- Holds one end of a low bar that lies across a robot's tray.
- The bar is 12 mm wide and 15 mm high and rests on the tray. Its long edges are rounded at 1 mm. Its end face has an M4 thread 9 mm above the tray.
- The tray has an M4 nut 13 mm beyond the bar's end, on the bar's centre line.
- The tray's flat top ends 5.2 mm from the nut's centre, along a line at 34° to the bar that cuts off the outer front corner. There its edge rounds down at a 7 mm radius.
- Load: a 250 N hand push along the bar, shared by its two ends.
- Hands and goods brush past it, so no sharp edges.
- 400 a year, indoors.

Two screws at right angles call for a small angle bracket. I bend it from 2 mm 5052-H32, which folds at a 2 mm radius without cracking.

The upright is 12 × 15 mm, the same as the bar's end, and its two top corners are rounded at 1 mm like the bar's edges. Square ones would stand 0.4 mm outside the bar's, where a sleeve can catch. The foot is also 12 mm wide and runs 20 mm out, 7 mm past its screw. A square corner there would hang 3.7 mm over the tray's rounded edge, with a gap of 1 mm beneath that can catch a sleeve too. I round the foot's end at 5 mm, which leaves 1.7 mm over the edge and a gap of only 0.2 mm. Both its corners are rounded, so one part fits either end of the bar. Both holes are 4.5 mm and are drilled after bending, so the bend cannot shift them.

Each end takes 125 N. At 7 mm above the foot that is 0.88 N m on a section modulus of 8 mm³, or about 110 MPa against a yield near 190. Tumbling takes off the edges before anodising.

The part in FreeCAD (millimetres):

```python
"""Ledge cleat."""

import math
import FreeCAD as App
import Part
from FreeCAD import Vector

CLEAR = {3: 3.4, 4: 4.5, 5: 5.5, 6: 6.6, 8: 9, 12: 13}
LEDGE_W = 12
LEDGE_H = 15
LEDGE_SCREW_UP = 9
CLEAT_SCREW = 13
LEDGE_R = 1  # the bar's long edges
CLEAT_FOOT_R = 5  # leaves a gap of only 0.2 mm over the tray's rounded edge

t = 2  # sheet thickness
r = 2  # inner bend radius
w = LEDGE_W / 2
foot = CLEAT_SCREW + 7
back = r + t


def at(x, z):
    return Vector(x, -w, z)


def bend(radius, start, end):
    """A quarter bend about the common centre of the fold."""
    mid = back - radius * math.sqrt(0.5)
    return Part.Arc(start, at(mid, mid), end).toShape()


def line(start, end):
    return Part.LineSegment(start, end).toShape()


# Folded section, extruded across the width
section = Part.Wire([
    line(at(back, 0), at(foot, 0)),
    line(at(foot, 0), at(foot, t)),
    line(at(foot, t), at(back, t)),
    bend(r, at(back, t), at(t, back)),
    line(at(t, back), at(t, LEDGE_H)),
    line(at(t, LEDGE_H), at(0, LEDGE_H)),
    line(at(0, LEDGE_H), at(0, back)),
    bend(r + t, at(0, back), at(back, 0)),
])
cleat = Part.Face(section).extrude(Vector(0, LEDGE_W, 0))

# no corner catches a sleeve
top = [e for e in cleat.Edges
       if abs(e.CenterOfMass.z - LEDGE_H) < 1e-4 and abs(abs(e.CenterOfMass.y) - w) < 1e-4]
cleat = cleat.makeFillet(LEDGE_R, top)
end = [e for e in cleat.Edges
       if abs(e.CenterOfMass.x - foot) < 1e-4 and abs(abs(e.CenterOfMass.y) - w) < 1e-4]
cleat = cleat.makeFillet(CLEAT_FOOT_R, end)

# Screw holes through the foot and the upright
holes = [
    Part.makeCylinder(CLEAR[4] / 2, t, Vector(CLEAT_SCREW, 0, 0), Vector(0, 0, 1)),
    Part.makeCylinder(CLEAR[4] / 2, t, Vector(0, 0, LEDGE_SCREW_UP), Vector(1, 0, 0)),
]
result = cleat.cut(holes)
Part.show(result)
```
